Resting on the floor of a 12.5 × 24.0 mm chassis pocket, this cover closes a micro servo from below and keeps a tug on the lead away from its solder joints; 200,000 are made a year. From the centre of its base, y toward the lead and z up, it meets a 12.2 × 23.6 mm case section at z 4.3, whose inner faces at x ±3.05 and y ±10.7 can locate it, and it must clear a 9.6 × 19.4 mm board with 2 mm corner chamfers (underside z 2.3, solder tails to z 1.8) and a motor end at y −5.85, 10 mm round with 8 mm flats facing y, down to z 3.1. Four 1.2 mm screws with heads 2.3 mm wide and 1.0 mm high come from below at x ±4.65, y ±10.35 without standing proud, and three 1.0 mm wires leave side by side at +y under a fixed tongue, 3.1 mm wide at z 2.3 with 3-degree flanks.

The cover is a shallow ABS tray, injection moulded, with a 1.1 mm floor that leaves 0.7 mm under the solder tails.

The screw heads must not stand proud, so each corner has a relief 1.0 mm deep, which sets them flush with the base. That uses up nearly the whole floor there, so screw bosses and corner ledges inside, the ledges up to z 2.05, leave at least 1.05 mm over each head. The ledges end 0.25 mm under the board and catch it in a fall.

Four ribs locate the case section with 0.05 mm of play. They rise from the floor to 0.6 mm above the rim, so the mould opens straight without side cores. Walls and screw bosses stand 0.15 mm clear of the motor's end, with a lead-in.

The lead's notch is 3.1 mm wide at its floor, z 1.3, and opens at 3 degrees a side to match the tongue. A rounded bead stands 0.2 mm above that floor and squeezes each wire from 1.0 to 0.8 mm, so the case takes the pull.

The part in CadQuery (millimetres):

```python
"""Bottom cover. Origin: the middle of its base."""

from math import radians, tan
import cadquery as cq

CASE_W, CASE_L, CORNER_R = 12.1, 23.5, 0.4  # at the seams
BOTTOM_H = 4.3
MIDDLE_H = 11.9
WALL, DRAFT, EDGE_R = 1.1, 0.5, 0.2
PLAY = 0.05  # between faces that locate each other
LEAD_IN, SMALL_LEAD_IN, INSIDE_R = 0.3, 0.15, 0.3
RELIEF_R, RELIEF_H = 1.3, 1.0  # corner reliefs for the screw heads
SCREW_X, SCREW_Y = 4.65, 10.35
SCREW_HOLE = 1.3
BOSS_R = 1.6
RIB_T = 1.05
PEG_T = 0.65
PEG_H = 0.6
CAP_PLAY = 0.15  # round the motor's end cap in the bottom cover
DECK_Z = BOTTOM_H + MIDDLE_H
UNDER_DECK_Z = DECK_Z - WALL
MESH_1 = (0.2, 9, 47, 0.5, 2.34, 9.66, 20, 0.02)
MESH_4 = (0.4, 7, 23, 0.25, 3.74, 9.76, 25, 0.01)
OUTPUT_Y = CASE_L / 2 - 6
PIN_Y = OUTPUT_Y - MESH_4[0] * (MESH_4[1] + MESH_4[2]) / 2
MOTOR_Y = PIN_Y - MESH_1[0] * (MESH_1[1] + MESH_1[2]) / 2
MOTOR_D = 10.0
MOTOR_FLATS = 8.0
MOTOR_L = 12.0
BOARD_T = 0.8
BOARD_Z = UNDER_DECK_Z - MOTOR_L - BOARD_T
LEDGE_R = 2.5
LEDGE_GAP = 0.25
WIRE_D = 1.0
NOTCH_W, NOTCH_DRAFT, BEAD_R, PINCH = 3 * WIRE_D + 0.1, 3, 0.4, 0.2


def level(z):
    return cq.Workplane("XY", origin=(0, 0, z))


def corner_blocks(r):
    """Four blocks that reach from the case's corners to a radius r round the screws."""
    return (
        cq.Sketch()
        .rarray(2 * (SCREW_X + r), 2 * (SCREW_Y + r), 2, 2)
        .rect(4 * r, 4 * r)
        .reset()
        .vertices()
        .fillet(r)
    )


def room(width, length, boss_r, mouth, floor):
    """The drafted inside of a case part, from its open side to its closed one, with a screw boss in each corner."""
    bosses = level(mouth).placeSketch(corner_blocks(boss_r)).extrude(floor - mouth, taper=-DRAFT)
    return (
        level(mouth)
        .rect(width - 2 * WALL, length - 2 * WALL)
        .extrude(floor - mouth, taper=DRAFT)
        .faces("<Z")
        .edges()
        .fillet(INSIDE_R)
        .cut(bosses)
    )


def lead_notch(bottom):
    """The lead's notch in the bottom cover, from a height up to the lower seam."""
    def half(z):
        return NOTCH_W / 2 + (z - BOARD_Z + WIRE_D) * tan(radians(NOTCH_DRAFT))

    return (
        cq.Workplane("XZ", origin=(0, CASE_L / 2, 0))
        .polyline([(-half(bottom), bottom), (half(bottom), bottom), (half(BOTTOM_H), BOTTOM_H), (-half(BOTTOM_H), BOTTOM_H)])
        .close()
        .extrude(2 * WALL)
    )


def motor_pocket(start, end, start_play, flat_play):
    """The room that the motor takes out of walls and screw bosses; it narrows by the draft from start to end."""
    r, depth = MOTOR_D / 2 + start_play, abs(end - start)
    cone = cq.Solid.makeCone(
        r, r - depth * tan(radians(DRAFT)), depth, cq.Vector(0, MOTOR_Y, start), cq.Vector(0, 0, end - start)
    )
    flats = (
        cq.Workplane("XY", origin=(0, MOTOR_Y, start))
        .rect(CASE_W, MOTOR_FLATS + 2 * flat_play)
        .extrude(end - start)
    )
    return cq.Workplane(obj=cone).intersect(flats)


boss_r, ledge, notch_floor = BOSS_R + PLAY, BOARD_Z - LEDGE_GAP, BOARD_Z - WIRE_D

outline = cq.Sketch().rect(CASE_W, CASE_L).vertices().fillet(CORNER_R)
cover = (
    level(BOTTOM_H)
    .placeSketch(outline)
    .extrude(-BOTTOM_H, taper=DRAFT)
    .faces("<Z")
    .edges()
    .fillet(EDGE_R)
)
cover = cover.cut(level(0).placeSketch(corner_blocks(RELIEF_R)).extrude(RELIEF_H))
cover = cover.cut(room(CASE_W, CASE_L, boss_r, BOTTOM_H, WALL))

# ledges roof the reliefs, and catch the board in a fall
ledges = (
    level(WALL)
    .placeSketch(corner_blocks(LEDGE_R))
    .extrude(ledge - WALL)
    .intersect(cq.Workplane("XY").box(CASE_W - WALL, CASE_L - WALL, 2 * BOTTOM_H))
)
cover = cover.union(ledges)

# walls and screw bosses stand clear of the motor's end cap, with a lead-in
cover = cover.cut(motor_pocket(BOTTOM_H, ledge, CAP_PLAY, CAP_PLAY))
lead_in = cq.Solid.makeCone(
    MOTOR_D / 2 + CAP_PLAY - SMALL_LEAD_IN,
    MOTOR_D / 2 + CAP_PLAY + SMALL_LEAD_IN,
    2 * LEAD_IN,
    cq.Vector(0, MOTOR_Y, BOTTOM_H - 2 * LEAD_IN),
    cq.Vector(0, 0, 1),
)
cover = cover.cut(cq.Workplane(obj=lead_in))

# ribs that rise from the floor and locate the middle case
ribs = (
    level(WALL)
    .rarray(2 * (SCREW_X - boss_r) - RIB_T, CASE_L - 2 * WALL - PEG_T, 2, 2)
    .rect(RIB_T, PEG_T)
    .extrude(BOTTOM_H + PEG_H - WALL)
    .faces(">Z")
    .edges()
    .chamfer(EDGE_R)
)
cover = cover.union(ribs)

# notch for the lead, and the bead that pinches it against the middle case's tongue
cover = cover.cut(lead_notch(notch_floor))
bead = (
    cq.Workplane("YZ", origin=(0, (CASE_L - WALL) / 2, notch_floor + PINCH - BEAD_R))
    .circle(BEAD_R)
    .extrude((NOTCH_W + WALL) / 2, both=True)
)
cover = cover.union(bead)

screw_holes = level(0).rarray(2 * SCREW_X, 2 * SCREW_Y, 2, 2).circle(SCREW_HOLE / 2).extrude(BOTTOM_H)
cover = cover.cut(screw_holes)

result = cover
```
